The mist robot's mast ends in a saucer-shaped head. You design its upper half, which closes the head and holds the outlets.

Zero is the rim of the lower half, on the mast's axis.
- Lower half: ASA, 216 mm across at the rim. A lip inside the rim stands 2 mm high and is 208.8 mm across at its foot and 204.8 mm at its top, to centre your piece. The two are bonded.
- Eight nozzles, bonded in: stems 14 mm across and 6 mm long, flanges 18 mm. They should blow upwards and outwards, about 20° off the vertical, evenly all round.
- Height: up to 150 mm above the rim.

People will press on it with 50 N. The inside is always damp with disinfectant, and the outside must stay ivory beside its neighbour without paint. 300 a year.

A dome sheds water, is stiff against a hand, and aims the nozzles by itself. With 216 mm at the rim and a rise of 44 mm its radius is 154.5 mm. Holes square to its surface on a 104 mm circle then lean 19.7°, and each flange sits on nearly flat ground.

The material is ASA, like the lower half: the colours match, it bonds well, and it holds its colour in light without paint. The dome is injection moulded with a 2.5 mm wall. Its rim ends in a 1 mm upright land, and its inside slips over the lip. A plain inside wouldn't centre it well: level with the lip's top it is 206.6 mm across and the lip 204.8 mm, so the dome could sit about 0.9 mm to one side and leave a step at the seam. Six ribs spread evenly round the lowest 2 mm therefore stand 0.8 mm inward, and leave the lip 0.1 to 0.2 mm of play on each side. Above that the ribs run straight up until they meet the dome, so that the mould's core still draws out. They are 1.5 mm wide, 0.6 of the wall, so that they don't sink the face outside.

The eight holes are 14.2 mm and are drilled in a jig afterwards. They point eight ways, so moulding them would need as many slides.

A stepped groove runs across front and back, 72° each. Behind it a bead inside keeps the wall even, so the groove makes no thin line.

CAD program (OpenSCAD, mm):

```openscad
// Head cap.

$fn = 96;
DOME_FN = 240;

MOULD_WALL = 2.5;
HEAD_D = 216;
HEAD_RIM = 1442;
HEAD_TOP = 1487;
NOZZLES = 8;
NOZZLE_PCD = 104;
NOZZLE_STEM = 14;
GROOVE_Z = 1461;
GROOVE_SWEEP = 72;
GROOVE_H = 2.5;
LIP_H = 2;  // on the lower half
// they take up the play round the lip
RIBS = 6;
RIB_W = 1.5;
RIB_H = 0.8;
DOME_R = (pow(HEAD_D / 2, 2) + pow(HEAD_TOP - HEAD_RIM - 1, 2)) / (2 * (HEAD_TOP - HEAD_RIM - 1));

NOZZLE_LEAN = asin(NOZZLE_PCD / 2 / DOME_R);

rim = HEAD_D / 2;
z = DOME_R - (HEAD_TOP - HEAD_RIM);
inside = DOME_R - MOULD_WALL;
floor_z = z + GROOVE_Z - HEAD_RIM - GROOVE_H / 2;
back = sqrt(pow(DOME_R, 2) - pow(floor_z + GROOVE_H, 2));

// Revolves a profile across the front and the back.
module sectors(sweep) {
    for (a = [90, 270])
        rotate([0, 0, a - sweep / 2])
            rotate_extrude(angle = sweep, $fn = DOME_FN)
                children();
}

// keeps the wall even behind the groove
module bead() {
    sectors(GROOVE_SWEEP + 3)
        intersection() {
            polygon([
                [back - 2, floor_z - 2],
                [back + 12, floor_z - 2],
                [back + 12, floor_z + 6],
                [back - 3, floor_z + 6]
            ]);
            circle(DOME_R - 1, $fn = DOME_FN);
        }
}

module groove() {
    sectors(GROOVE_SWEEP)
        polygon([
            [back, floor_z],
            [back + 8, floor_z],
            [back + 8, floor_z + 4],
            [back - 0.2, floor_z + 4]
        ]);
}

// follows the lip, then runs straight up into the wall
module rib() {
    foot = sqrt(pow(inside, 2) - pow(z, 2)) - RIB_H;
    top = sqrt(pow(inside, 2) - pow(z + LIP_H, 2)) - RIB_H;
    rotate([90, 0, 0])
        linear_extrude(RIB_W, center = true)
            polygon([
                [foot, z],
                [rim - 1, z],
                [top, z + 2 * LIP_H],
                [top, z + LIP_H]
            ]);
}

module dome() {
    rotate_extrude($fn = DOME_FN)
        intersection() {
            difference() {
                circle(DOME_R, $fn = DOME_FN);
                circle(inside, $fn = DOME_FN);
            }
            translate([0, z]) square([rim, DOME_R]);
        }
}

// About the centre of its dome. A stepped groove runs across its front and back.
module cap_moulding() {
    difference() {
        union() {
            dome();
            bead();
        }
        groove();
    }
    for (k = [0 : RIBS - 1])
        rotate([0, 0, 360 * (k + 0.5) / RIBS])
            rib();
}

module nozzle_holes() {
    for (k = [0 : NOZZLES - 1])
        rotate([0, 0, 360 * k / NOZZLES])
            rotate([NOZZLE_LEAN, 0, 0])
                translate([0, 0, DOME_R])
                    cylinder(d = NOZZLE_STEM + 0.2, h = 24, center = true);
}

module head_cap() {
    difference() {
        cap_moulding();
        nozzle_holes();
    }
}

head_cap();
```
